- Outermost skin on one face of a soft muscle. It keeps a water-based gel electrode from drying out, yet lets copper tape reach it.
- Mounted sizes, measured from the middle of the upper screw row, y up.
- The face below it: soft silicone, 148 mm wide at the clamps, 84 mm at the waist, from y = 20 down to y = −102, with low horns near the corners up to 3 mm beyond. The gel lies flush in it, and holds lithium chloride, which binds water.
- M4 screws at 15 mm pitch, ten at y = 0 and ten at y = −90.
- The gel's contact pad: 16 × 12 mm, centred at x = 35, y = 12.
- A tape at x = 35 folds over the top edge and feeds this gel. On half of the faces a second one, at x = −35, serves the layer behind. Each is 12 mm wide, 0.065 mm thick, and reaches 10.5 mm down. A crocodile clip with 4 mm wide jaws pinches the pack over them.
- A clamp strip covers y = −7 to 7.
- The muscle is put together slack, as a blank 60 mm wide and 48 mm long between the clamps, with 19 mm beyond the upper clamp and 7 mm beyond the lower. It is stretched to the mounted sizes only by the clamps and the load.
- It must stretch with the muscle and add little stiffness. Forty a year.

A skin that adds little stiffness has to be thin and as soft as what it covers. This one is cast silicone film, 0.15 mm slack, laser-cut and cured onto the slack face. The program draws it stretched, so its outline, holes and windows must be drawn back to the 60 mm wide blank before it is cut.

Stretched, it is about 0.065 mm thick on average. The top margin shortens from 19 to 13 mm as it is spread, and thins only in that ratio, to about 0.10 mm. The tapes thus lie some 0.04 mm low in their windows, and the clip has to press them onto the gel.

It covers the whole face, so the gel is covered out to every edge, but for a slit of 0.4 mm round its tape. That does not seal it against drying: silicone lets water vapour through, and under so thin a skin plain gel would dry within a day. It is the lithium chloride that keeps it moist. Apart from the screw holes, only two windows are open, at x = ±35, each 12.8 mm wide and 10.9 mm deep from the top edge. That is 0.4 mm of play round a tape laid by hand. Half of the faces carry only one tape, but one shape then serves them all.

The windows end at y = 9.1, 2.1 mm above the clamp strip, so the gel tail is already covered where it goes under the strip. The skin also overlaps the pad by 1.6 mm on each side of its window.

The part in CadQuery (millimetres):

```python
"""Cover coat, drawn stretched. The origin lies midway between the screw rows, 45 mm below the upper one."""

import cadquery as cq

PLAY = 0.4  # round the contact foils
CAST_COAT = 0.15
THINNING = 2.3  # of a whole sheet
COAT_T = CAST_COAT / THINNING
MUSCLE_W = 148
WAIST_W = 84
WAIST_R = 40
ROW_GAP = 90  # between the screw rows
GRIP = 4  # of straight edge beyond each row
TOP_MARGIN = 20
LOW_MARGIN = 12
TOP_HORN = (50, 3)  # from the middle, and above the margin
LOW_HORN = (57, 1.5)
HORN_BASE = 6
MARGIN_SAG = 1
FOIL_X = 35
FOIL_W = 12
FOIL_LEG = 10.5
ROW = (15, 10)
SCREW_HOLE = 4.5


def muscle():
    """The waisted outline with its two margins and screw holes."""
    edge = ROW_GAP / 2
    root_x, root_y = MUSCLE_W / 2, edge + GRIP
    top, low = edge + TOP_MARGIN, -edge - LOW_MARGIN
    top_x, top_h = TOP_HORN
    low_x, low_h = LOW_HORN
    pitch, count = ROW

    body = (
        cq.Workplane("XY")
        .moveTo(root_x, root_y)
        .sagittaArc((top_x, top + top_h), -MARGIN_SAG)
        .lineTo(top_x - HORN_BASE, top)
        .lineTo(HORN_BASE - top_x, top)
        .lineTo(-top_x, top + top_h)
        .sagittaArc((-root_x, root_y), -MARGIN_SAG)
        .lineTo(-root_x, -root_y)
        .sagittaArc((-low_x, low - low_h), -MARGIN_SAG)
        .lineTo(HORN_BASE - low_x, low)
        .lineTo(low_x - HORN_BASE, low)
        .lineTo(low_x, low - low_h)
        .sagittaArc((root_x, -root_y), -MARGIN_SAG)
        .close()
        .extrude(COAT_T / 2, both=True)
    )
    waist = (
        cq.Workplane("XY")
        .rarray(WAIST_W + 2 * WAIST_R, 1, 2, 1)
        .circle(WAIST_R)
        .extrude(COAT_T, both=True)
    )
    screws = (
        cq.Workplane("XY")
        .rarray(pitch, ROW_GAP, count, 2)
        .circle(SCREW_HOLE / 2)
        .extrude(COAT_T, both=True)
    )
    return body.cut(waist).cut(screws)


# seats of the contact foils
seats = (
    cq.Workplane("XY")
    .pushPoints([(x, ROW_GAP / 2 + TOP_MARGIN) for x in (-FOIL_X, FOIL_X)])
    .rect(FOIL_W + 2 * PLAY, 2 * (FOIL_LEG + PLAY))
    .extrude(COAT_T, both=True)
)

result = muscle().cut(seats)
```
